On a trombone, the right hand moves the slide by a brace between its two outer tubes, while the lower fingers lie against one of those tubes. That tube is brass, 15.875 mm outside with a wall of only 0.34 mm. It needs a reinforcement there.

From the tube's open end:
- The brace's foot, 22 mm long, is soldered on at 27.5 mm. It is formed for a 17 mm diameter.
- With the slide shut, the first 12.5 mm enter a fixed barrel of 18 mm bore and come to rest on a felt washer. The slide is often shut hard.
- The fingers reach to about 90 mm.
- Sweat and slide oil. The part moves with the slide, so keep it light.
- 1,500 a year.

A thin tube takes knocks and a rocking brace badly, so I put a sleeve over it. It is nickel silver, which resists sweat, cut from tube and soldered on.

The outside is 17 mm, as the brace's foot requires. In the 18 mm barrel that leaves 0.5 mm a side. The bore is 16 mm, 0.06 mm clear of the tube all round, enough for solder to run the full length. With a 0.5 mm wall, the tube and sleeve together are about 0.84 mm thick where the brace pulls.

It starts flush with the tube's open end, so its end face meets the felt as well and spreads the knock over more than the thin tube's rim. It runs 106 mm, past the brace and the fingers. A shallow line, 0.5 mm wide, is turned near the far end.

The model, in CadQuery:

```python
"""Long grip."""

import cadquery as cq

GRIP = 17
INNER_S = 115
ROOT_S = INNER_S + 25
CUSHION_T = 3
OUTER_S = ROOT_S + CUSHION_T
LONG_GRIP_S = 249


def grip(length):
    """A sleeve over the outer tube, with a line turned near its front end."""
    sleeve = cq.Workplane("XY").circle(GRIP / 2).circle((GRIP - 1) / 2).extrude(length)
    line = (
        cq.Workplane("XY")
        .workplane(offset=length - 2)
        .circle(GRIP / 2 + 1)
        .circle((GRIP - 0.25) / 2)
        .extrude(0.5)
    )
    return sleeve.cut(line)


result = grip(LONG_GRIP_S - OUTER_S)
```
